- Turns a stepper's rotation into the pull that closes a gripper. Datum: the motor's mounting face, depths along its shaft.
- Motor: 5 mm shaft with a flat, ending at 15 mm. Its bracket fills the first 10 mm, with a 22 mm bore round the shaft. From 10 to 24.5 mm it is open at the side.
- Thrust bearing: 6 × 17 × 6 mm, from 24.5 to 30.5 mm. Only its inner ring may be touched. The hole under it is 13.5 mm.
- Nut: brass, M4 × 0.7, 12 mm high. Its middle travels from 51 to 74 mm.
- Closing pulls the screw away from the motor, with up to 350 N. The motor's shaft must not take that pull.
- Speed: about 280 rpm, greased, in dusty air.
- There is no length to spare for a separate coupling. Two a year.

With no room for a coupling, the screw carries its own. Its 12 mm head has a 5 mm bore, 9 mm deep, that takes 8 mm of the motor's shaft. An M3 set screw, 11.5 mm from the motor's face, bears on the shaft's flat and can be reached from the open side.

The head ends in a 9.2 mm land on the bearing's inner ring. Closing pulls the land onto the ring, so the bearing takes the thrust and the motor gives torque only. A 6 mm journal centres the screw there.

Below it runs the M4 thread, to 78 mm. With the jaws fully open the nut still has 10 of its 12 mm engaged. At 350 N the thread's stress area of 8.8 mm² sees 40 MPa.

Stainless 303 turns cleanly and doesn't rust when the grease gets thin. The slender thread is cut against the tailstock.

The model, in build123d:

```python
"""Lead screw. Its head is bored for the stepper's shaft, and lays the closing pull on the thrust bearing.

The motor's mounting face lies at z = -99 and the thread points to -z, so the depths here are 99 more than those from that face.
"""

from build123d import *

LEAD = 0.5  # lead-in of bores and shafts
B606 = (6, 17, 6)
STEPPER_SHAFT = (5, 15)
THRUST_DEPTHS, SCREW_ENDS, SCREW_D = (123.5, 134), (106, 177), 4  # M4, greased
SCREW_HEAD_D, SCREW_HEAD_BORE_L, DRIVE_SCREW_DEPTH = 12, 9, 110.5
X = Vector(1, 0, 0)
Z = Vector(0, 0, 1)


def aim(at, z_way, x_way=None):
    return Location(Plane(at, x_dir=x_way, z_dir=z_way))


def rod(d, z0, z1, at=(0, 0), mode=Mode.ADD):
    with Locations((*at, (z0 + z1) / 2)):
        Cylinder(d / 2, abs(z1 - z0), mode=mode)


def boss(at, toward, d, length, mode=Mode.ADD):
    with Locations(aim(at, toward)):
        Cylinder(d / 2, length, align=(Align.CENTER, Align.CENTER, Align.MIN), mode=mode)


def hole(at, toward, d, depth, lead=0, far=0):
    """A bore from at; lead chamfers its mouth and far its other end."""
    boss(at, toward, d, depth, Mode.SUBTRACT)
    for start, inward, size in ((Vector(at), toward, lead), (Vector(at) + toward * depth, -toward, far)):
        if size:
            with Locations(aim(start, inward)):
                Cone(d / 2 + size, d / 2, size, align=(Align.CENTER, Align.CENTER, Align.MIN), mode=Mode.SUBTRACT)


def lead_in(part, *rims, size=LEAD):
    """Chamfers the circular edges about z that are given as (diameter, z)."""
    rounds = part.edges().filter_by(GeomType.CIRCLE)
    chamfer([e for e in rounds for d, z in rims if abs(2 * e.radius - d) < 1e-4 and (e.arc_center - Vector(0, 0, z)).length < 1e-4], size)


SCREW_SHOULDER = THRUST_DEPTHS[0] + B606[2]

(top, end), seat = [-depth for depth in SCREW_ENDS], -THRUST_DEPTHS[0]
with BuildPart() as part:
    rod(SCREW_HEAD_D, seat + 0.5, top)
    rod(B606[0] + 3.2, seat, top)  # bears on the inner ring only
    rod(B606[0], -SCREW_SHOULDER - 1, seat)
    rod(SCREW_D, end, seat)
    hole((0, 0, top), -Z, STEPPER_SHAFT[0], SCREW_HEAD_BORE_L, 0.3)
    hole((0, 0, top), -Z, STEPPER_SHAFT[0] - 0.15, SCREW_HEAD_BORE_L + 1)
    lead_in(part, (SCREW_HEAD_D, top), (SCREW_D, end))
    hole((SCREW_HEAD_D / 2, 0, -DRIVE_SCREW_DEPTH), -X, 3, SCREW_HEAD_D / 2)

result = part.part
```
